Ninety of these are needed a year, three to a machine, to close the bearing cartridges of its worm shafts. The cartridge is 54 mm square with corners of radius 11. Its 40 mm bore holds two thrust bearings, whose outer ring ends 1 mm below the end face and must be clamped there. A locknut 30 across turns in the middle and stands out past the face. From the shaft's axis, M5 screws pass at (±21.5, ±15), and M6 set screws at (±15, ±21.5) must stay adjustable from outside. The worst worm thrust is 9.5 kN, in either direction. Everything passes through a window 62 mm high or a round well of 70, and works in gear oil.

The cap's main job is to press on the bearing's outer ring and nothing else. A spigot of 39.9 mm reaches 1.02 mm into the bore, so it meets the ring 0.02 before the cap's flange touches the cartridge. That is its length for bearings of exactly 12 mm. Each may be about 0.1 narrower, and a spigot of 1.02 would then leave the pair loose by up to 0.2. So it is turned 1.4 long, and faced at assembly to the ring's measured depth plus 0.02. The 33 mm bore gives the locknut 1.5 mm all round. Between the two diameters, 9.5 kN presses with 9,500 / 395 = 24 N/mm².

The flange is 6 mm thick and repeats the cartridge's square. Four 5.5 mm holes take the clamping screws, each with 2.4 kN of the thrust. Four 6.6 mm holes let the set screws and their key through, so the worm can be adjusted with the cap in place.

It is C45, turned on the end of a bar, then milled square and drilled in the same clamping, which keeps holes and spigot true to each other. Then it is faced off the bar, and only the spigot's end is left to be faced at assembly.

The part in CadQuery (millimetres):

```python
"""Cartridge cap."""

import cadquery as cq

CLEARANCE = {3: 3.4, 4: 4.5, 5: 5.5, 6: 6.6, 8: 9, 10: 11, 12: 13.5}


def grid(us, vs):
    return [(u, v) for u in us for v in vs]


def both(*sizes):
    return [side * size for size in sizes for side in (-1, 1)]


RING_NIP = 0.02  # the spigot is faced to suit its bearings, and is drawn this far into their outer ring

THRUST_BEARING_D = 40
THRUST_BEARING_WIDTH = 12
THRUST_AT = 75
THRUST_END = THRUST_AT + 2 * THRUST_BEARING_WIDTH
CARTRIDGE_SQUARE = 54
CARTRIDGE_CORNER_R = 11
CARTRIDGE_BORE = 33
CAP_T = 6
CARTRIDGE_END = THRUST_END + 1
CARTRIDGE_SCREWS = grid(both(21.5), both(15))
ADJUSTERS = [(v, u) for u, v in CARTRIDGE_SCREWS]

cap = (
    cq.Workplane("XY")
    .rect(CARTRIDGE_SQUARE, CARTRIDGE_SQUARE)
    .extrude(CAP_T)
    .edges("|Z")
    .fillet(CARTRIDGE_CORNER_R)
    .faces("<Z")
    .workplane()
    .circle((THRUST_BEARING_D - 0.1) / 2)
    .extrude(CARTRIDGE_END - THRUST_END + RING_NIP)
)

result = (
    cap.faces(">Z")
    .workplane(origin=(0, 0, CAP_T))
    .tag("top")
    .hole(CARTRIDGE_BORE)
    .workplaneFromTagged("top")
    .pushPoints(CARTRIDGE_SCREWS)
    .hole(CLEARANCE[5])
    .workplaneFromTagged("top")
    .pushPoints(ADJUSTERS)
    .hole(CLEARANCE[6])
)
```
